A compound gear is needed between two others in a servo, running greased on a fixed 1.5 mm steel pin at up to 197 rpm. At stall it passes 0.15 N m.

Datum is the pin's axis, with z 0 at the face it rests on (mm):

- It drives a 33-tooth wheel, module 0.5, shift -0.3, tip 17.1, centre 10.5 away, z 0 to 4.7.
- It is driven from the opposite side by a 9-tooth pinion, module 0.4, shift +0.45, tip 4.64, centre 7.6 away, z 2.9 to 7.9. Below z 2.9 that neighbour is a drum of 4.3 radius.
- A fixed stop, 3.4 across, comes down round the pin to z 7.5. Leave 0.2 float.
- Fixed bosses stand 6.25 from the axis on both sides; the ceiling is at z 8.4.

Both meshes are 20°. Reduction from the driving pinion: 3.2. We use 200,000 a year.

The wheel must go high and the pinion low, because the driven wheel fills the space up to z 4.7. The 9-tooth pinion, tip 5.72 mm, runs from z 0 to 5.1. The 29-tooth wheel sits above it, 2.8 mm thick, and passes over the driven wheel with 0.4 mm between them.

At 12.06 mm across, the wheel clears the side bosses by 0.2 mm. Its top is at z 7.9, above the fixed stop, so a recess 4.2 mm wide and 0.6 mm deep takes the stop in and leaves the 0.2 mm float.

At stall the wheel's teeth carry 0.15 / 5.8 mm = 26 N. Roots are estimated at up to 85 MPa, still to be tested, so the gear is glass-filled nylon.

It is injection moulded with its 1.55 mm bore. Three pin gates feed the wheel's top face from shallow dimples, away from the teeth.

The part in build123d (millimetres):

```python
"""Third gear. Its pinion points down and drives the 33-tooth wheel, and the fixed stop round the pin dips into the top of its own wheel"""

import math
from collections import namedtuple
from build123d import *

SMALL_R = 0.2
LEAD_IN = 0.3
RUN = 0.05
GATE_D, GATE_STUB, GATE_DIMPLE_D, GATE_DIMPLE_DEPTH = 0.6, 0.12, 1.6, 0.2  # the stub of a gear's pin gate stays below its face
Stage = namedtuple("Stage", "module pinion wheel centres shift pinion_tip wheel_tip backlash")
STAGE_3 = Stage(0.4, 9, 29, 7.6, 0.45, 4.64, 12.06, 0.16)
STAGE_4 = Stage(0.5, 9, 33, 10.5, 0.3, 5.72, 17.1, 0.14)
PRESSURE_ANGLE, TIP_GAP = 20, 0.25  # the gap in modules
GEAR_GAP = 0.5
GEAR_1_FACE = 1.0
GEAR_2_FACE = 1.5
GEAR_3_FACE = 2.8
GEAR_1_Z = 24.8
GEAR_2_Z = GEAR_1_Z + GEAR_1_FACE + GEAR_GAP
GEAR_3_Z = OUTPUT_Z = GEAR_2_Z + GEAR_2_FACE + GEAR_GAP
GEAR_TOP = 36.2
GEAR_3_RECESS_D = 4.2
GEAR_3_RECESS = 0.6
GEAR_3_GATE_R = 3.2
PIN_D = 1.5
DOWN = (Align.CENTER, Align.CENTER, Align.MAX)


def level(z):
    return Plane.XY.offset(z)


def turned(points, y=0.0):
    """A half section of (radius, z) points, to revolve about the upright axis at y."""
    with BuildSketch(Plane.XZ.offset(-y)) as half:
        Polygon(*points, align=None)
    return half.sketch


def teeth(z, stage, pinion):
    """The involute outline of a stage's pinion or wheel at height z, with a tooth on +x. Each root is one arc, tangent to both flanks."""
    module, alpha, both = stage.module, math.radians(PRESSURE_ANGLE), stage.pinion + stage.wheel
    working = math.acos(module * both / 2 * math.cos(alpha) / stage.centres)
    gears = [(stage.pinion, stage.pinion_tip / 2), (stage.wheel, stage.wheel_tip / 2)]
    (count, tip), (mate_count, mate_tip) = gears if pinion else gears[::-1]
    base, mate_base = (module * n / 2 * math.cos(alpha) for n in (count, mate_count))

    def involute(angle):
        return math.tan(angle) - angle

    shifted, spread = 2 * stage.shift * math.tan(alpha), both * (involute(working) - involute(alpha))
    thickness = math.pi / 2 + (shifted - stage.backlash if pinion else spread - shifted)
    half_tooth = thickness / count + involute(alpha)

    def flank(roll, tooth, side):
        angle = 2 * math.pi * tooth / count + side * (half_tooth - involute(math.atan(roll)))
        return Vector(base * math.hypot(1, roll), 0).rotate(Axis.Z, math.degrees(angle))

    def root(roll):
        normal = math.pi / count - half_tooth + roll
        return base * (roll + (1 - math.sin(normal)) / math.cos(normal))

    # The flank runs down past the lowest contact, until the root clears the mate's tip
    start = max(stage.centres * math.sin(working) - math.sqrt(mate_tip ** 2 - mate_base ** 2), 0) / base
    while start > 0 and root(start) > stage.centres - mate_tip - TIP_GAP * module:
        start = max(start - 0.002, 0)
    end = math.sqrt((tip / base) ** 2 - 1)
    rolls = [math.sqrt(start ** 2 + (end ** 2 - start ** 2) * (k / 5) ** 1.5) for k in range(6)]
    with BuildSketch(level(z)) as plan:
        with BuildLine():
            for tooth in range(count):
                for side in (-1, 1):
                    Spline([flank(roll, tooth, side) for roll in rolls])
                RadiusArc(flank(end, tooth, -1), flank(end, tooth, 1), -tip)
                ThreePointArc(flank(start, tooth, 1), Vector(root(start), 0).rotate(Axis.Z, 360 * (tooth + 0.5) / count), flank(start, tooth + 1, -1))
        make_face()
    return plan.sketch


def gate_places(stage, radius, z):
    """Three gates in a ring on a stage's wheel, so spaced that the fronts of the melt meet inside teeth and not in their roots."""
    odd = stage.wheel % 2
    step = 2 * round((stage.wheel / 3 - odd) / 2) + odd
    return [Vector(radius, 0, z).rotate(Axis.Z, 360 * (odd / 2 + k * step) / stage.wheel) for k in (-1, 0, 1)]


def gate_dimples(places, way):
    """The recesses round the stubs of these gates, which go up (1) or down (-1) into the gear."""
    with BuildPart() as dimples:
        with Locations([Plane(at, z_dir=(0, 0, way)).offset(GATE_DIMPLE_DEPTH) for at in places]):
            Cone(GATE_DIMPLE_D / 2, GATE_DIMPLE_D / 2 - GATE_STUB, GATE_DIMPLE_DEPTH, align=DOWN)
            Cone(GATE_D / 2, GATE_D / 2 + GATE_STUB / 4, GATE_STUB, align=DOWN, mode=Mode.SUBTRACT)
    return dimples.part


GEAR_3_GATES = gate_places(STAGE_3, GEAR_3_GATE_R, GEAR_TOP - GEAR_3_Z)


def socket(y, diameter, mouth, floor):
    """Half section of a seat or bore on the axis at y, with a lead-in at its mouth."""
    r, lead = diameter / 2, math.copysign(LEAD_IN, floor - mouth)
    return turned([(0, mouth), (r + LEAD_IN * 0.7, mouth), (r, mouth + lead), (r, floor), (0, floor)], y)


def circles(builder, z, largest):
    """The full circles of a piece at height z, up to that radius."""
    return builder.edges().filter_by(GeomType.CIRCLE).filter_by(lambda e: e.is_closed and abs(e.arc_center.Z - z) < 0.01 and e.radius < largest + 0.01)


top = GEAR_TOP - GEAR_3_Z
with BuildPart() as gear:
    extrude(teeth(0, STAGE_4, True), top - GEAR_3_FACE)
    extrude(teeth(top - GEAR_3_FACE, STAGE_3, False), GEAR_3_FACE)
    with BuildSketch(level(top)):
        Circle(GEAR_3_RECESS_D / 2)
    extrude(amount=-GEAR_3_RECESS, taper=10, mode=Mode.SUBTRACT)
    fillet(circles(gear, top - GEAR_3_RECESS, GEAR_3_RECESS_D / 2), SMALL_R)
    revolve(socket(0, PIN_D + RUN, 0, top), Axis.Z, mode=Mode.SUBTRACT)
    add(gate_dimples(GEAR_3_GATES, -1), mode=Mode.SUBTRACT)

result = gear.part
```
